In a flooded boat motor the rotor turns outside a fixed stator, and this part carries the magnets, shaft and propeller. Take the stator's front end as zero. The stator is 28 mm across and 14 mm long; resin over its coils reaches 16.2 mm at the same diameter. Twelve arc magnets, 33 mm outside, 29 mm inside and 14 mm long, are glued in level with it. A fixed structure ends at -1.5 mm. The rear bearing's face is at 16.9 mm, with a loose 11 x 1 mm thrust washer behind it. A 5.00 mm shaft is held on the axis. The propeller's hub is 41 mm outside, needs at least 2 mm of wall round this part, and takes two M3 screws 10 mm off centre, with two 5 mm water holes midway between them at the same radius. Torque peaks at 0.5 N m and thrust is 45 N, at 3,500 rpm in river water. Make 80 a year.

The wall behind the magnets has to carry their flux and also live under water, which points to 430, a magnetic stainless. I turn it from bar, with magnet seat and shaft hole cut in one chucking, because the air gap is only 0.5 mm.

The outside is 36 mm, which leaves 2.5 mm for the propeller's hub with its play, and 1.5 mm of steel round the magnets. That is thin for the flux, so the torque has to be measured. The bore steps from 33 to 30 mm at the stator's rear end, and this shoulder sets the magnets' depth.

The floor begins at 18 mm, just behind the thrust washer, and is 5 mm thick. That gives the shaft a 5 mm press fit in a 4.98 mm hole, and depth for two M3 threads. At 10 mm radius, 0.5 N m is 25 N for each screw. Two 4 mm holes between them let water through to flush and cool the rear bearing.

CAD program (FreeCAD, mm):

```python
"""Rotor can. z runs to the rear along the axis; the stator's front end, the brief's zero, is at z = 8."""

import FreeCAD as App
import Part
from FreeCAD import Vector

SIDES = (-1, 1)  # either side of the axis
LEAD_IN = 0.5
STATOR_D = 28
STATOR_Z = (8, 22)
AIR_GAP = 0.5
MAGNET_T = 2
CAN_D, CAN_Z, CAN_PLATE, PROP_SCREW_R, FLUSH_D = 36, (7.5, 31), 5, 10, 4
SHAFT_D = 5
CAN_BORE = STATOR_D + 2 * (AIR_GAP + MAGNET_T)


def outline(points):
    """A closed outline in the XZ plane."""
    corners = [Vector(x, 0, z) for x, z in points]
    return Part.Face(Part.makePolygon(corners + corners[:1]))


CAN_FLOOR = CAN_Z[1] - CAN_PLATE
CAN_OUTSIDE = [(CAN_D / 2, CAN_Z[0]), (CAN_D / 2, CAN_Z[1] - LEAD_IN), (CAN_D / 2 - LEAD_IN, CAN_Z[1])]
CAN_INSIDE = [(CAN_BORE / 2 - 1.5, CAN_FLOOR), (CAN_BORE / 2 - 1.5, STATOR_Z[1]), (CAN_BORE / 2, STATOR_Z[1]), (CAN_BORE / 2, CAN_Z[0] + 0.3), (CAN_BORE / 2 + 0.3, CAN_Z[0])]
SHAFT_SEAT = SHAFT_D - 0.02
FLUSH_HOLES = [(0, s * PROP_SCREW_R) for s in SIDES]  # through the can's floor and the propeller's hub: water runs past the thrust bearing

can = outline([*CAN_OUTSIDE, (SHAFT_SEAT / 2, CAN_Z[1]), (SHAFT_SEAT / 2, CAN_FLOOR), *CAN_INSIDE]).revolve(Vector(0, 0, 0), Vector(0, 0, 1), 360)
for s in SIDES:
    can = can.cut(Part.makeCylinder(3 / 2, CAN_PLATE, Vector(s * PROP_SCREW_R, 0, CAN_FLOOR)))
for x, y in FLUSH_HOLES:
    can = can.cut(Part.makeCylinder(FLUSH_D / 2, CAN_PLATE, Vector(x, y, CAN_FLOOR)))

result = can
Part.show(result)
```
